Design the bracket that joins a tilting solar panel's carrier to the motor that tilts it. Origin on the tilt axis, midway between two yoke cheeks whose inner faces are at x = ±22; y up the panel, z toward the light; mm.
- Carrier: flat back at z = 11, with M3 threads at (−6, 14.5) and (−6, 29.5), reached from behind.
- Motor: ears bear on a face at x = 7, screwed with M2 at y = 8.6 and −19.2, z = 0. The body, 22.8 × 12.4, is centred at y = −5.3 and extends to x = −11.5.
- Pivot: a 6 mm sleeve, 6 long, is clamped against the bracket at x = −19 by an M3 × 10 screw, which must stay fast.
- Stop: the yoke's floor lies 26 below the axis, with a tongue 12 wide reaching 16.5 forward. The bracket must land on it about 8° from upright.
- The motor stalls at 0.18 N m. Dry air. Quantity: 1,000 a year.

Three faces are wanted: one on the carrier and, square to it, one under the motor's ears and one at the pivot. A single bent piece of 2 mm aluminium gives all three.

The web lies on the carrier, with two 3.4 mm holes above the motor, where a key can reach. On one side it turns back into two fingers, 23.3 mm apart and open at the ends, so the motor slides between them. Each finger has a tapped M2 hole, and at stall the pair carries 0.18 / 0.0278 = 6.5 N per screw.

On the other side an 11 mm lug has a 4.25 mm hole for a clinch nut, since 2 mm of aluminium gives an M3 screw only four turns. The nut does not lock, and the pivot works to and fro, so the screw goes in with threadlocker. The lug stands 5.5 mm from the motor, leaving room for the nut and the screw's end.

An 8 mm toe runs down to 27.5 mm below the axis. Its rear edge is 9 mm ahead, so it meets the floor at 7.9°.

CAD program (CadQuery, mm):

```python
"""Tilt bracket. Axes as in the brief, but the origin is on the carrier's front face: the tilt axis lies at y = -22.5, z = -13."""

import cadquery as cq

SHEET, BEND_R = 2, 2  # thickness; inside radius of the bends
M2 = 2
M3_LOOSE = 3.4
CLINCH_HOLE = 4.25
SERVO_L = 22.8
SERVO_W = 12.4
SERVO_MID = -5.3
EAR_PITCH = 27.8
SERVO_WINDOW = (SERVO_L + 0.5, SERVO_W + 0.5)
EAR_HOLES = [(SERVO_MID + s * EAR_PITCH / 2, 0) for s in (-1, 1)]
HORN_TOP = 15
YOKE_W = 48
CHEEK_X = YOKE_W / 2 - SHEET
PIVOT_GAP = 3
AXIS_Y, AXIS_Z, TOE_Y, TOE_W = -22.5, -13, -50, 8
EAR_X = CHEEK_X - HORN_TOP
PIVOT_X = PIVOT_GAP - CHEEK_X
FINGER_REACH, FINGER_EDGE, LUG_W = 4, 3, 11
WEB_X, WEB_TOP = (EAR_X + PIVOT_X) / 2, 12
WEB_HOLES = [(WEB_X, y) for y in (-8, 7)]  # above the servo, where a key reaches the screws from behind


def bent_strip(y, start, bend, side, end):
    """Section of bent sheet at y: flat from x = start to bend, then down to z = end on the given side."""
    inner = bend + side * BEND_R
    outer = inner + side * SHEET
    bend_z = -2 * SHEET - BEND_R
    return (
        cq.Workplane("XZ", origin=(0, y, 0))
        .moveTo(start, -SHEET)
        .lineTo(bend, -SHEET)
        .tangentArcPoint((outer, bend_z), relative=False)
        .lineTo(outer, end)
        .lineTo(inner, end)
        .lineTo(inner, bend_z)
        .tangentArcPoint((bend, -2 * SHEET), relative=False)
        .lineTo(start, -2 * SHEET)
        .close()
    )


lug_root, finger_root = PIVOT_X + SHEET + BEND_R, EAR_X - SHEET - BEND_R
servo_y, toe_x = AXIS_Y + SERVO_MID, finger_root - TOE_W

# two fingers carry the servo's ears
fingers = (
    bent_strip(servo_y, finger_root - SHEET, finger_root, 1, AXIS_Z - FINGER_REACH)
    .extrude(EAR_PITCH / 2 + FINGER_EDGE, both=True)
    .cut(cq.Workplane("XY", origin=(EAR_X, servo_y, 0)).box(YOKE_W, SERVO_WINDOW[0], YOKE_W))
    .edges("|X and <Z")
    .fillet(2)
)

# the pivot lug
lug = (
    bent_strip(AXIS_Y, WEB_X, lug_root, -1, AXIS_Z - LUG_W / 2)
    .extrude(LUG_W / 2, both=True)
    .edges("|X and <Z")
    .fillet(2)
)

web = (
    cq.Workplane("XY", origin=(0, 0, -SHEET))
    .polyline([
        (finger_root, TOE_Y),
        (finger_root, WEB_TOP),
        (lug_root, WEB_TOP),
        (lug_root, AXIS_Y - LUG_W),
        (toe_x, AXIS_Y - 2 * LUG_W),
        (toe_x, TOE_Y),
    ])
    .close()
    .extrude(-SHEET)
    .edges("|Z")
    .fillet(1.5)
    .pushPoints(WEB_HOLES)
    .hole(M3_LOOSE)
)

axis = cq.Workplane("YZ", origin=(0, AXIS_Y, AXIS_Z))
ear_holes = axis.pushPoints(EAR_HOLES).circle(M2 / 2).extrude(YOKE_W)
clinch_hole = axis.circle(CLINCH_HOLE / 2).extrude(-YOKE_W)

result = web.union(fingers).union(lug).cut(ear_holes).cut(clinch_hole)
```
